A vertical slide stands on a moving saddle, and this column holds it up from behind.

Datum: x from the slide's screw axis, y rearwards from the slide's back face, z up from the saddle.

- Slide back: flat, x = -23 to 57, with M5 threads at x = -10 and 47, z = 35 and 135, and, for 5 mm dowels at x = 17, a round hole at z = 35 and an upright slot at z = 135.
- Saddle: M5 screws from below at x = -3 and 37, y = 6 and 21, reaching 11.5 mm into the column; 5 mm dowels at x = -16 and 50, y = 14.
- Cables pass at y = 39.

If the tool is driven onto something solid, it pushes up with 805 N, 108 mm in front of the slide's back face. In normal work the column is shaken fore and aft at up to 5 m/s², so keep it light and stiff. We build five a year.

805 N at 108 mm is 87 N m, and the whole of it passes through the column's lower end. A plain 10 mm plate, 80 mm wide, would bear it at 65 MPa but would be limber.

I mill the column from a 6061 block, 80 x 28 x 150 mm, and pocket it from behind. That leaves a 10 mm web against the slide, a 4 mm wall down each side and a solid foot 20 mm high. The walls make it about five times as stiff as the web alone. The stress is about 55 MPa where the lower holes weaken the web.

The foot gives the saddle's M5 screws 13 mm of thread. The front pair pulls about 2.3 kN each in the worst case.

The pocket is open at the top and to the rear, so the slide's four screws go in from behind with a straight key. The web holds two tight dowels, 100 mm apart, for the slide; the foot has slip-fit holes for the saddle's dowels.

The part in CadQuery (millimetres):

```python
"""Z column."""

import cadquery as cq

PITCH = {3: 0.5, 4: 0.7, 5: 0.8, 6: 1, 8: 1.25, 10: 1.5}
TAP_DRILL = {3: 2.5, 4: 3.3, 5: 4.2, 6: 5, 8: 6.8, 10: 8.5}
CLEAR = {3: 3.4, 4: 4.5, 5: 5.5, 6: 6.6, 8: 9}
LOCATOR_TIGHT = 4.98
LOCATOR_SLIP = 5.03
REAM_STOCK, REAM_RUN_OUT = 0.2, 2
BED_FRONT = -23
BED_REAR = 57
COLUMN_H, COLUMN_D, COLUMN_WEB = 150, 28, 10
COLUMN_FIX, COLUMN_PINS = [(x, z) for x in (-10, 47) for z in (35, 135)], [(17, 35), (17, 135)]
COLUMN_FOOT_FIX, COLUMN_FOOT_PINS = [(x, y) for x in (-3, 37) for y in (6, 21)], [(-16, 14), (50, 14)]


def drill(body, points, d, depth):
    return body.pushPoints(points).circle(d / 2).cutBlind(depth)


def tap(body, points, thread, depth):
    """Blind tapped holes, drilled three pitches deeper."""
    body = drill(body, points, thread, depth)
    return drill(body, points, TAP_DRILL[thread], depth + 3 * PITCH[thread])


def ream(body, points, d):
    """Blind holes for half the length of a dowel."""
    depth = round(d) + 1
    body = drill(body, points, d, depth)
    return drill(body, points, round(d) - REAM_STOCK, depth + REAM_RUN_OUT)


pocket = (
    cq.Workplane("XY", origin=(BED_FRONT + 4, COLUMN_WEB, 20))
    .box(BED_REAR - BED_FRONT - 8, COLUMN_D - COLUMN_WEB, COLUMN_H, centered=False)
    .edges("|Y")
    .fillet(8)
)

column = (
    cq.Workplane("XY", origin=(BED_FRONT, 0, 0))
    .box(BED_REAR - BED_FRONT, COLUMN_D, COLUMN_H, centered=False)
    .cut(pocket)
)

# XZ faces the front, so a negative depth cuts to the rear
column = column.copyWorkplane(cq.Workplane("XZ"))
column = drill(column, COLUMN_FIX, CLEAR[5], -COLUMN_WEB)
column = drill(column, COLUMN_PINS, LOCATOR_TIGHT, -COLUMN_WEB)

column = column.copyWorkplane(cq.Workplane("XY"))
column = tap(column, COLUMN_FOOT_FIX, 5, 13)
column = ream(column, COLUMN_FOOT_PINS, LOCATOR_SLIP)

result = column
```
